The nose camera of a small drone is tilted by hand and must stay where it is put. This housing holds the camera and turns between two fixed cheeks. The origin is the middle of the tilt axis; x runs sideways, positive to the aircraft's left.

- Cheeks: inner faces at x ±13.8, with 4.15 mm sockets. A rubber pad in each has its face at x ±15.1 and needs 0.2 mm of squeeze.
- The left socket has a slot, open to 3.5 mm from the axis, in which a key 1.6 mm wide can swing from upright to 45° forward, and no further.
- Camera: body 8 x 8 x 3 mm, barrel 6 mm across and 3.4 long, lens 6.8 forward. Its flat cable leaves at the back.
- A front plate closes the housing at 5.6 forward, with a rim 19.1 x 13.5 mm and two screw posts, 3.2 mm across, at x ±7.4 that reach back to 2.0.
- Free swing: 12 mm radius.
- 200,000 a year.

The housing is an open-fronted box with its pivots moulded on, so the tilt needs no pins. ABS suits it. The mould parts through the trunnions, which lets them form without slides.

The box is 21.4 x 15.8 mm, with walls of about 1 mm, and reaches 6.8 mm behind the axis. Its corners stay within about 10 mm of the axis and clear the 12 mm swing. On each side an 11 mm drum fills the space to the cheek and ends at x 13.6, 0.2 mm short of it. Drums are cored from behind against sink marks. The core is 8.6 mm high, with its front end rounded to about 4.3 mm from the tilt axis, which leaves a 1.2 mm wall in front, above and below. A square-ended core 5.8 mm high would leave solid up to 2.6 mm thick above and below it and 2.3 mm in front, beside walls of about 1 mm, and the drums would sink there. Further back the drum's round would thin the wall to a knife edge, so the drums are cut off flat 2.5 mm behind the axis, where it is still about 0.5 mm thick.

The trunnions are 4 mm across and end at x 15.3, which squeezes each pad by 0.2 mm and gives the friction. A key on the left trunnion, 1.6 mm wide and 3.3 mm high, meets the ends of the slot at level and at 45° down.

Inside, two ribs carry the camera. Two 5 mm bosses take the plate's screws from behind, so none shows in front. A 7 x 1 mm slot lets the cable out.

The model, in CadQuery:

```python
"""Camera housing."""

import math
import cadquery as cq

WALL = 1.0
DRAFT = 0.7
PLAY = 0.1
SMALL_CLEAR, SMALL_SUNK = 1.6, 3.0
CAMERA_WIDE, CAMERA_HIGH = 22, 16.4
CAMERA_FRONT, CAMERA_BEZEL, CAMERA_BACK = -8.4, 2.8, 6.8
CAMERA_DRUM, CAMERA_DRUM_X, CAMERA_PIN = 11, 13.6, 4
CAMERA_KEY = (1.6, 3.3)
CAMERA_SCREW_X = 7.4
CHEEK_X, CHEEK_SOCKET, CHEEK_SQUEEZED = 13.8, 2.3, 0.8
MODULE_SIDE = 8  # camera modules


def slope(degrees):
    return math.tan(math.radians(degrees))


def block(x0, x1, y0, y1, z0, z1):
    return cq.Workplane("XY", origin=(x0, y0, z0)).box(x1 - x0, y1 - y0, z1 - z0, centered=False)


def prism(wide, high, z0, z1, draft, at, inset=0, r=0, x=0):
    """A front view drawn from z0 to z1 toward the nose, true to size at height at, and narrower forward by draft."""

    def section(z):
        inward = inset + (z - at) * slope(draft)
        sketch = cq.Sketch().rect(wide - 2 * inward, high - 2 * inward)
        return sketch.vertices().fillet(r - inward) if r else sketch

    return (
        cq.Workplane("XZ", origin=(x, -z0, 0))
        .placeSketch(section(z0), section(z1).moved(cq.Location(cq.Vector(0, 0, z1 - z0))))
        .loft(ruled=True)
    )


mouth, side = -CAMERA_FRONT - CAMERA_BEZEL, MODULE_SIDE / 2 + PLAY
pin_end = CHEEK_X + CHEEK_SOCKET - CHEEK_SQUEEZED

housing = prism(CAMERA_WIDE, CAMERA_HIGH, 0, mouth, DRAFT, 0, inset=0.3, r=2.2).union(
    prism(CAMERA_WIDE, CAMERA_HIGH, -CAMERA_BACK, 0, -4, 0, inset=0.3, r=2.2)
)

drum = (
    cq.Workplane("XY")
    .polyline([
        (9.5, 0),
        (9.5, CAMERA_DRUM / 2),
        (CAMERA_DRUM_X - 0.5, CAMERA_DRUM / 2),
        (CAMERA_DRUM_X - 0.1, CAMERA_DRUM / 2 - 0.4),
        (CAMERA_DRUM_X, CAMERA_PIN / 2),
        (pin_end - 0.3, CAMERA_PIN / 2),
        (pin_end, CAMERA_PIN / 2 - 0.3),
        (pin_end, 0),
    ])
    .close()
    .revolve(360, (0, 0, 0), (1, 0, 0))
    .cut(block(9, 14, 2.5, 6, -6, 6))  # cut off flat behind, before the core thins the drum's wall to a knife edge
)
housing = housing.union(drum).union(drum.mirror("YZ"))

# key that ends the tilt
housing = housing.union(
    block(CAMERA_DRUM_X - 0.5, pin_end - 0.1, -CAMERA_KEY[0] / 2, CAMERA_KEY[0] / 2, 0, CAMERA_KEY[1])
)

housing = housing.cut(
    prism(CAMERA_WIDE, CAMERA_HIGH, WALL - CAMERA_BACK, mouth + 1, -2.2, mouth, inset=1.35, r=2.2)
)

# the drums are cored from behind; the core follows the drum's round
core = (
    cq.Sketch()
    .polygon([(-4.3, -4.25), (4, -4.35), (4, 4.35), (-4.3, 4.25), (-4.3, -4.25)])
    .vertices("<X")
    .fillet(4.2)
)
drum_core = prism(1.5, 10, -3, 4.4, DRAFT, 4.4, x=11.55).intersect(
    cq.Workplane("YZ", origin=(10, 0, 0)).placeSketch(core).extrude(3)
)
housing = housing.cut(drum_core).cut(drum_core.mirror("YZ"))

# Pedestal of the camera module and screw bosses
for x in (-2.5, 2.5):
    housing = housing.union(prism(1.2, 2 * (side + 1.2), 0.5 - CAMERA_BACK, 0.4, DRAFT, 0.4, x=x))
housing = housing.union(
    cq.Workplane("XZ").rarray(5, 2 * (side + 0.6), 2, 2).rect(1.2, 1.2).extrude(2.6)
)

boss_long = mouth - 3.6 - (0.5 - CAMERA_BACK)
face, seat = -CAMERA_BACK - 1, mouth - 4.6
wide = SMALL_SUNK / 2 + (seat - face) * slope(DRAFT)
for x in (-CAMERA_SCREW_X, CAMERA_SCREW_X):
    boss = cq.Solid.makeCone(
        2.5, 2.5 + boss_long * slope(0.5), boss_long, cq.Vector(x, 3.6 - mouth, 0), cq.Vector(0, 1, 0)
    )
    housing = housing.union(cq.Workplane(obj=boss))
for x in (-CAMERA_SCREW_X, CAMERA_SCREW_X):
    # A counterbored hole that is entered from behind
    sunk_hole = (
        cq.Workplane("XY", origin=(x, 0, 0))
        .polyline([
            (0, -face),
            (wide, -face),
            (SMALL_SUNK / 2, -seat),
            (SMALL_CLEAR / 2, -seat),
            (SMALL_CLEAR / 2, -mouth),
            (0, -mouth),
        ])
        .close()
        .revolve(360, (0, 0, 0), (0, 1, 0))
    )
    housing = housing.cut(sunk_hole)

housing = housing.cut(block(-3.5, 3.5, CAMERA_BACK - WALL - 0.01, CAMERA_BACK + 1, 5.3, 6.3))

result = housing
```
